- Holds a satellite receiver on the flat top deck of a freestyle quadcopter, and softens knocks when it lands upside down.
- Datum: deck surface and centre line, y toward the tail.
- Receiver: 14 × 14 × 3.5 mm board centred at y = −30.5, with a 12 × 12 × 4 mm ceramic antenna on top that needs open sky.
- Its plug leaves the rear edge at x = −2; it is 5 mm wide and reaches 3.05 mm above the deck. Four wires then go down a deck slot at y = −16.8.
- Four M2 deck screws at (±13, −42) and (±13, −22) pass through this part. Their heads, 3.5 mm across and 1.3 mm high, must not stand proud.
- The receiver comes out without glue or solder.
- No printer here takes rubbery plastics. 2,000 a year.

The receiver can be held by the deck itself. I give the mount a pocket that opens downward, 14.4 mm square and 3.5 mm deep. Above it a 12.2 mm opening lets the antenna through and leaves a lip of about 1 mm over the board's edge. Once the screws are in, the receiver is shut between lip and deck.

TPU takes the knocks. Since it can't be printed here, it is injection moulded, and the pocket has 1 degree of draft. So has the opening, which widens upward from the lip.

The base is 2.4 mm thick. Counterbores of 4 × 1.3 mm sink the heads and leave 1.1 mm under them. The box round the receiver ends 8.5 mm above the deck (`MOUNT_H`), so its rim stands 1 mm above the antenna's top at 7.5 mm. With a box of 6.2 mm the antenna would stand 1.3 mm proud, and on flat ground the brittle ceramic would land before the TPU and could crack. The opening leaves the sky clear, but a stone small enough to enter it can still scratch or crack the antenna.

A notch at the rear, 7 mm wide and 3.3 mm high, passes the plug. Its sides lean 5 degrees because the mould's halves shut on each other there.

CAD program (CadQuery, mm):

```python
"""GPS mount."""

import cadquery as cq

M2_CLEAR = 2.2
BUTTON_H = 1.3
HEAD_ROOM_D = 4
POST_X, POST_Y = 13, 22
CAGE_TOP_Y = -42
DRAFT = 1
SOFT_PLAY = 0.1
GPS_Y = -30.5
GPS_BOARD = 14
GPS_BOARD_H = 3.5
GPS_PATCH = 12
MOUNT_T, MOUNT_BOX, MOUNT_H, MOUNT_TAPER, MOUNT_ROUND, MOUNT_NOTCH = 2.4, 18, 8.5, 5, 0.7, (7, 3.3)  # the rim lands before the antenna
MOUNT_NOTCH_X, SHUT_OFF = -2, 5  # the lean of faces where the mould's halves shut on each other
MOUNT_EDGE = [(5.5, -39.6, 2), (10.6, -46.2, 3.5), (17.2, -46.2, 3.9), (17.2, -39, 3.5), (14, -35.5, 3), (14, -27.5, 3), (17, -24.5, 3), (17, -17.9, 3.9),
              (10, -17.9, 3.5), (7, -21.2, 1.5)]


def outline(corners, thick):
    """A flat plate through corners (x, y, radius)."""
    plate = cq.Workplane().polyline([c[:2] for c in corners]).close().extrude(thick)
    for x, y, r in corners:
        plate = plate.edges("|Z").edges(cq.selectors.NearestToPointSelector((x, y, thick / 2))).fillet(r)
    return plate


def mirrored(corners):
    return [(-x, y, r) for x, y, r in reversed(corners)]


def symmetric(half, thick):
    return outline(half + mirrored(half), thick)


def pair(x, y):
    return [(-x, y), (x, y)]


def rounded_block(wide, long, radius, z, high, taper):
    """A drafted block with round corners, centred on the receiver."""
    profile = cq.Sketch().rect(wide, long).vertices().fillet(radius)
    return cq.Workplane(origin=(0, GPS_Y, z)).placeSketch(profile).extrude(high, taper=taper)


def mount_notch():
    """The way out for the receiver's wires. The mould's halves shut on each other along its sides"""
    wide, high = MOUNT_NOTCH
    return (
        cq.Workplane(origin=(MOUNT_NOTCH_X, GPS_Y + MOUNT_BOX / 2, 0))
        .rect(wide, 6)
        .extrude(high, taper=SHUT_OFF)
    )


mount = symmetric(MOUNT_EDGE, MOUNT_T).faces(">Z").edges().fillet(MOUNT_ROUND)
mount = mount.union(rounded_block(MOUNT_BOX, MOUNT_BOX - 0.4, 1.6, MOUNT_T / 2, MOUNT_H - MOUNT_T / 2, MOUNT_TAPER))
mount = mount.faces(">Z").edges().fillet(MOUNT_ROUND)

# pocket for the receiver's board
mount = mount.cut(rounded_block(GPS_BOARD + 0.4, GPS_BOARD + 0.4, 0.6, 0, GPS_BOARD_H, DRAFT))
mount = mount.cut(rounded_block(GPS_PATCH + 2 * SOFT_PLAY, GPS_PATCH + 2 * SOFT_PLAY, 1.1, GPS_BOARD_H, MOUNT_H, -DRAFT))
mount = mount.cut(mount_notch())

mount = (
    mount.copyWorkplane(cq.Workplane("XY", origin=(0, 0, MOUNT_T)))
    .pushPoints([p for row in (CAGE_TOP_Y, -POST_Y) for p in pair(POST_X, row)])
    .cboreHole(M2_CLEAR, HEAD_ROOM_D, BUTTON_H)
)

result = mount
```
